The plastic floor of an etching tank, 583 mm long between two end walls, would be overstressed by 188 mm of ferric chloride (1.38 kg/L, up to 50 °C), so two bearers under it, running lengthwise, carry it on the leak pan below. The floor's underside rises by 1° from left to right, from 62 to 72 mm above the pan, and each bearer takes a strip of floor up to 153 mm wide, at most 230 N. Leaked etchant must run past the bearers to three openings in the wall behind, 40 mm wide and 25 mm high, at 95, 295 and 475 mm from the left end; 60 bearers are needed a year.

A bearer for this floor is simply a strip on edge, cut to the floor's slope. I rout it from 10 mm PVC sheet, which can be welded to a PVC floor and may stand in leaked ferric chloride.

It is 583 mm long, the full distance between the end walls, and rises from 62 mm at the left to 72 mm at the right. With a level upper edge it would touch the floor at one end only.

Three notches in the foot, 40 mm wide and 25 mm high, stand opposite the openings in the wall behind. Without them a leak between the bearers would be held back.

The load is 1.38e-6 x 9.81 x 188 x 153 x 583 = 227 N. On the 583 - 3 x 40 = 463 mm of foot that remain, that is 227 / 4,630 = 0.05 MPa. Over each notch at least 38 mm of sheet bridge the 40 mm gap.

The model, in OpenSCAD:

```openscad
// Sump bearer, seen from the front in the machine's own coordinates: x to the right, and the height z drawn as y.
// Its left end is at x = 15.2, and its foot stands on the leak pan at y = 120.

$fn = 96;

T = 10;
ROUT_R = 3.5;  // inside corners, for a cutter of 6
PLINTH_H = 120;
LEDGE = 5;
WEEP_X = [110, 310, 490];
WEEP_W = 40;
WEEP_H = 25;
LEFT = LEDGE;
IN_LEFT = LEFT + T;
MID = 608;
IN_MID = MID - T;
SUMP_Z = 182;
SUMP_FALL = 1;
SUMP_X = IN_LEFT + T * sin(SUMP_FALL);

module window(u0, u1, v0, v1, r = ROUT_R) {
    translate([u0 + r, v0 + r])
        offset(r = r)
            square([u1 - u0 - 2 * r, v1 - v0 - 2 * r]);
}

module weep_notches(places) {
    for (u = places)
        window(u - WEEP_W / 2, u + WEEP_W / 2, 0, PLINTH_H + WEEP_H);
}

rise = (IN_MID - SUMP_X) * tan(SUMP_FALL);

linear_extrude(height = T)
    difference() {
        polygon([
            [SUMP_X, PLINTH_H],
            [IN_MID, PLINTH_H],
            [IN_MID, SUMP_Z + rise],
            [SUMP_X, SUMP_Z]
        ]);
        weep_notches(WEEP_X);
    }
```
